This fastener keeps a plastic cover on a steel handle and pins the handle's springs. Measure z from the cover's outer face.

The cover is glass-filled nylon, 3.0 mm thick. It has a slot 2.7 mm wide and 3.1 mm long right through it. Round that is a pocket 0.65 mm deep, 3.5 mm wide and 3.9 mm long. The nylon swells and shrinks by about 0.15 mm along the slot and has under 1 mm of wall there, so it must not be squeezed or held fast.

Behind it come steel layers with 2.0 mm holes: a spring from z = 3.0 to 4.5, a handle wall to 5.3, two springs in a 3.1 mm gap, and the front wall from 8.4 to 9.2. The springs load the fastener sideways with about 100 N each. It is never taken out. Sweat and rain; 200,000 a year.

Setting a plain rivet through the whole stack would crush the nylon. So the rivet has a 2.6 mm shoulder that passes through the cover and bears on the first steel layer at z = 3.0. The setting force then runs from shoulder to front wall, through steel only.

The head is 3.4 mm across and 0.6 mm thick. It lies flush in the pocket and 0.05 mm off its floor, so it keeps the cover on without pinching it, and the shoulder lets the slot slide.

The 2.0 mm stem fills the steel holes and ends in a set head, 3.0 mm across and 0.6 mm high, on the front wall. At 100 N the stem sees 100 / 3.14 mm², about 32 MPa in shear, so 304 stainless is ample, and it is soft enough to set cold. The piece is cold headed from the shoulder's wire, with the stem extruded thinner. The model shows it as set. The blank's stem is 1.9 mm thick, to enter the holes, and about 8.3 mm long, which gives the metal to fill them and form the set head.

The model, in CadQuery:

```python
"""Scale rivet, as set; the scale is the plastic cover."""

import cadquery as cq

PLAY = 0.1
SCALE_T = 3.0
TOOL_T = 1.5  # the spring behind the cover
SHEET = 0.8  # the handle's walls
BLADE_T = 1.5  # each of the two springs between the walls
CHANNEL = 2 * BLADE_T + PLAY
Z_TOOL = SCALE_T
Z_REAR = Z_TOOL + TOOL_T
Z_MID = Z_REAR + SHEET + CHANNEL / 2
Z_FRONT = Z_MID + CHANNEL / 2 + SHEET
TAIL_D = 2.0
RIVET_D, RIVET_H, RIVET_EDGE = 3.0, 0.6, 0.3
SHOULDER_D, SCALE_HEAD_D = 2.6, 3.4  # the shoulder passes through the scale and bears on steel
SCALE_HEAD = [(0, 0), (SCALE_HEAD_D / 2, 0), (SCALE_HEAD_D / 2, RIVET_H), (SHOULDER_D / 2, RIVET_H), (SHOULDER_D / 2, Z_TOOL)]
SET_END = [(TAIL_D / 2, Z_FRONT), (RIVET_D / 2, Z_FRONT), (RIVET_D / 2, Z_FRONT + RIVET_H), (0, Z_FRONT + RIVET_H)]

corners = [*SCALE_HEAD, (TAIL_D / 2, Z_TOOL), *SET_END]

pin = (
    cq.Workplane("XZ")
    .polyline(corners)
    .close()
    .revolve(360, (0, 0), (0, 1))
    .faces("<Z or >Z")
    .edges()
    .fillet(RIVET_EDGE)
)

result = pin
```
